Inside the wrist of an underwater arm, a strain wave gear's thin cup must drive the turning shell below it. The hub bridges the two.

- Datum: the floor of a pilot recess in the shell, 15 mm across and 0.5 mm deep.
- From the floor stand two 2 mm dowels, 3 mm high, on an 11.4 mm circle at 30 and 210 degrees. Six M2 threads lie on a 9 mm circle at 0, 60, 120 degrees and so on.
- The cup's boss, 12.5 mm across, ends 10 mm above the datum. It has a 5 mm bore and six 2.2 mm holes in line with the threads. A friction shim 0.1 mm thick lies under it.
- A 4 mm wire tube stands on the axis, bonded in, with its end at the datum.
- All this turns inside a fixed 15.6 mm bore.
- Torque: 1.6 N m at most, both ways. Dry, 200 a year.

With only 15.6 mm around it, the hub is best as a solid clamped column. Long screws pass from the cup through the hub into the shell, so one set holds the whole stack, and the hub needs no threads.

It is turned from 6061-T6 bar, 9.9 mm high, which leaves 0.1 for the shim. A 14.96 mm body fits the shell's pilot, and a 4.98 mm stub, 1.6 mm high, centres the cup. The top tapers to the boss's 12.5 mm.

Friction under the shim passes torque at the cup. At the shell two dowels do it: 1.6 N m on a 5.7 mm radius is 140 N each, or 23 MPa over 2 x 3 mm of aluminium. Their reamed holes leave 0.77 mm of wall both to the screw holes and to the outside.

The 4.03 mm bore runs right through, which gives the wire tube a long bond and holds it straight.

The model, in CadQuery:

```python
"""Wrist output hub. The brief's datum lies at z = -25, and the cup is above."""

import cadquery as cq

SLIP = 0.04
M2_CLEAR = 2.2
CUP_END, BOSS_D, BORE, CUP_PCD = -15, 12.5, 5, 9
HUB = -25
HUB_D = 15
HUB_PCD = 11.4
DOWEL_D, DOWEL_L, DOWEL_R, DOWEL_ANGLES, SHIM_T = 2, 6, HUB_PCD / 2, (30, 210), 0.1
WIRE_TUBE_D = 4
POINT = 0.3  # length of a drill's point, in diameters

DOWEL_SEAT = DOWEL_L / 2 + 1.1
HUB_TOP = CUP_END - SHIM_T

top = CUP_END + 1.5
spigot_r = (BORE - 0.02) / 2
hub_r = (HUB_D - SLIP) / 2
wire_r = (WIRE_TUBE_D + 0.03) / 2
dowel_d = DOWEL_D + 0.02

hub = (
    cq.Workplane("XZ")
    .polyline([
        (wire_r + 0.1, top),
        (spigot_r - 0.1, top),
        (spigot_r, top - 0.1),
        (spigot_r, HUB_TOP),
        (BOSS_D / 2, HUB_TOP),
        (hub_r, HUB_TOP - 1.2),
        (hub_r, HUB + 0.2),
        (hub_r - 0.2, HUB),
        (wire_r + 0.1, HUB),
        (wire_r, HUB + 0.1),
        (wire_r, top - 0.1),
    ])
    .close()
    .revolve(360, (0, 0, 0), (0, 1, 0))
    .faces("<Z")
    .workplane(origin=(0, 0, HUB))
    .polarArray(CUP_PCD / 2, 0, 360, 6)
    .hole(M2_CLEAR)
)

dowel_hole = (
    cq.Workplane("XZ", origin=(DOWEL_R, 0, HUB))
    .polyline([(0, 0), (dowel_d / 2, 0), (dowel_d / 2, DOWEL_SEAT), (0, DOWEL_SEAT + POINT * dowel_d)])
    .close()
    .revolve(360, (0, 0, 0), (0, 1, 0))
)
for angle in DOWEL_ANGLES:
    hub = hub.cut(dowel_hole.rotate((0, 0, 0), (0, 0, 1), angle))

result = hub
```
